The last link of a demolition arm is a narrow welded box, and this is one of its two identical sides; we need 80 a year. Measure from its main pivot, along the link and towards its back. Pivot tubes of 95 mm outside diameter pass through at 0, at 1,211 and at 1,385 mm, all on the centre line. Bosses of 92 mm are welded in at 323 along and 152 to the front, and at 45 along and 196 to the back. Cylinders push on those two with 228 and 188 kN at relief, shared by both sides. A hose clamp with two M8 screws, 46 mm apart, sits about 231 mm along near the centre line. A breaker hammers at the far end.

Five pin places fix the skeleton, and I draw a round end about each outer one and join them with long tangents. That leaves 20 to 28 mm of plate round the four outer bores, and no sharp inner corner where hammering could start a crack. The outline is deepest near the two cylinder bosses, where the forces come in, and tapers towards the tool.

The plate is 15 mm S355. At the harder-loaded boss half of 228 kN bears on 92 × 15 mm, which is 83 MPa. The pins themselves run in the tubes and bosses, so the plate needs no machined bores: the laser cuts them 0.3 mm over size, and the link is line-bored after welding.

The hose clamp's two M8 holes are tapped right through, so the same piece serves left and right.

CAD program (FreeCAD, mm):

```python
"""Link 3 side."""

import math
import FreeCAD as App
import Part
from FreeCAD import Vector


def along(origin, angle, u):
    """The point u along a line that leaves origin at that angle."""
    return origin[0] + u * math.cos(math.radians(angle)), origin[1] + u * math.sin(math.radians(angle))


def bearing(a, b):
    return math.degrees(math.atan2(b[1] - a[1], b[0] - a[0]))


FIT_UP = 0.3  # play of a piece that is welded into another
BOSS_D = 92
TUBE_D = 95
LINK_3 = 1385
HEEL = (323, -152)
HORN = (45, 196)
ROCKER_FOOT = (1211, 0)
LINK_3_T = 15
HOSE_CLIP_AT = (231, -8)
HOSE_CLIP_TURN = 15
HOSE_CLIP_HOLES = [along(HOSE_CLIP_AT, HOSE_CLIP_TURN, u) for u in (-23, 23)]


def lobe(centre, radius):
    """A round end about a pin, in an outline that runs anticlockwise."""
    return *centre, 0, radius


def path(points):
    """Lines through points (x, y), with rounded corners (x, y, r) and lobes."""
    spots = [(Vector(p[0], p[1], 0), *(*p, 0, 0)[2:4]) for p in points]
    runs = []
    for (a, _, ra), (b, _, rb) in zip(spots, spots[1:] + spots[:1]):
        heading = math.radians(bearing(a, b)) - math.asin((rb - ra) / (b - a).Length)
        right = Vector(math.sin(heading), -math.cos(heading), 0)
        runs.append([a + right * ra, b + right * rb, heading])
    corners = list(zip(runs, runs[1:] + runs[:1], spots[1:] + spots[:1]))
    for before, after, (_, r, _) in corners:
        back = r * math.tan(abs(math.remainder(after[2] - before[2], 2 * math.pi)) / 2)
        before[1] = before[1] - Vector(math.cos(before[2]), math.sin(before[2]), 0) * back
        after[0] = after[0] + Vector(math.cos(after[2]), math.sin(after[2]), 0) * back
    edges = []
    for before, after, (_, r, big) in corners:
        start, end = before[1], after[0]
        edges.append(Part.LineSegment(before[0], start).toShape())
        if r or big:
            turn = math.remainder(after[2] - before[2], 2 * math.pi)
            chord = end - start
            middle = (start + end) * 0.5 + Vector(chord.y, -chord.x, 0) * (math.tan(turn / 4) / 2)
            edges.append(Part.Arc(start, middle, end).toShape())
    return Part.Wire(edges)


def holes(d, *centres):
    return [Part.makeCylinder(d / 2, LINK_3_T, Vector(x, y, 0)) for x, y in centres]


outline = path([lobe((0, 0), 72), lobe(HEEL, 66), (560, -130, 700), lobe((LINK_3, 0), 74), (800, 60, 2000), (400, 62, 350), lobe(HORN, 74)])
plate = Part.Face(outline).extrude(Vector(0, 0, LINK_3_T))

cutters = holes(TUBE_D + FIT_UP, (0, 0), ROCKER_FOOT, (LINK_3, 0))
cutters += holes(BOSS_D + FIT_UP, HEEL, HORN)
cutters += holes(8, *HOSE_CLIP_HOLES)  # tapped holes at their major diameter

result = plate.cut(cutters)
Part.show(result)
```
